- Bearing core of a free-running barrel roller in a mower's omni wheel. Rubber, 42 mm long and about 32 mm across, is moulded round it.
- Turns on a fixed stainless pin, 4 mm in diameter.
- Sits between two flat plastic faces, 43.5 mm apart and square to the pin.
- One roller may carry 80 N, half the mower's weight, while it turns slowly and stops often.
- Wet grass, sand and fertiliser get in. Nobody oils it.
- The rubber must not rub on the end faces.
- 32 per mower: 1.92 million a year.

Nylon runs on stainless steel without oil, so the core is its own bearing. At nearly two million a year it has to fall from the mould finished. PA6 also stands the heat when rubber is pressed round it.

The core is 42 mm long, which leaves 1.5 mm of end play while it is dry. Wet grass takes up most of that: soaked PA6 grows by about 2.5%, here 1.05 mm, while the glass-filled nylon of the end faces grows far less. About 0.45 mm of end play then remains. A core of 43 mm would end up about 0.6 mm too long for its gap, and the roller would jam.

The core has to stand out 0.5 mm from the rubber at each end, so that nylon meets the end faces. Rubber 42 mm long would lie flush with it and rub, so the roller's designer is asked to shorten the rubber to 41 mm. The core is drawn for that length.

A mould pin from each half forms the bore. It is 4.25 mm across over the middle 6 mm and opens slightly toward both ends, so that the pins draw out. With the load in the middle, 80 N on 6 × 4 mm is 3.3 MPa, which is low for nylon. But the ground contact travels along the barrel as the wheel rolls, and off the middle the core tips by about half a degree, over the edge where the bore begins to open. If only 3 mm of its length bears there, the pressure is 6.7 MPa, which nylon still stands at this slow turning. The outside falls from 10 mm in the middle to 9.5 mm where the rubber ends, so that it draws out of the mould too.

The part in build123d (millimetres):

```python
"""Roller core."""

import math
from build123d import *

ROLLER_LENGTH = 41  # of the rubber
CORE_LENGTH = 42  # dry; soaked it grows by 1.05, between end faces 43.5 apart
CORE_D = 10
ROLLER_PIN = (4, 55)


def outline(points, z=0, inset=0, shrink=None):
    """A closed wire through (x, y, corner radius), moved inward by inset (one for all edges, or one each); shrink comes off the radii."""
    count, spots = len(points), [Vector(p[0], p[1], z) for p in points]
    insets = inset if isinstance(inset, list) else [inset] * count
    shrink = min(insets) if shrink is None else shrink
    turn = math.copysign(1, sum(a.cross(b).Z for a, b in zip(spots, spots[1:] + spots[:1])))
    ways = [(b - a).normalized() for a, b in zip(spots, spots[1:] + spots[:1])]
    corners = []
    for k in range(count):
        a, b = ways[k - 1], ways[k]
        sine = a.cross(b).Z
        corner = spots[k] + (a * -insets[k] + b * insets[k - 1]) * (turn / sine)
        r = points[k][2] if len(points[k]) > 2 else 0
        r = r and max(r - shrink * math.copysign(1, sine * turn), 0.3)
        half = math.radians(a.get_angle(b)) / 2
        corners.append((corner - a * (r * math.tan(half)), corner + (b - a).normalized() * (r / math.cos(half) - r), corner + b * (r * math.tan(half)), r))
    edges = []
    for here, there in zip(corners, corners[1:] + corners[:1]):
        edges += [Edge.make_three_point_arc(*here[:3])] if here[3] else []
        edges.append(Edge.make_line(here[2], there[0]))
    return Wire(edges)


def sketch(points, z=0, inset=0, on=Plane.XY):
    return on * Face(outline(points, z, inset))


def section(points):
    """A sketch (r, z, corner radius) to revolve about z."""
    return sketch(points, on=Plane.XZ)


end, tip, core, bore = ROLLER_LENGTH / 2, CORE_LENGTH / 2, CORE_D / 2, (ROLLER_PIN[0] + 0.25) / 2
half = [(bore, 3), (bore + 0.18, tip), (core - 0.25, tip), (core - 0.25, end)]
with BuildPart() as bush:
    revolve(section([*half, (core, 0), *((r, -z) for r, z in reversed(half))]), Axis.Z)

result = bush.part
```
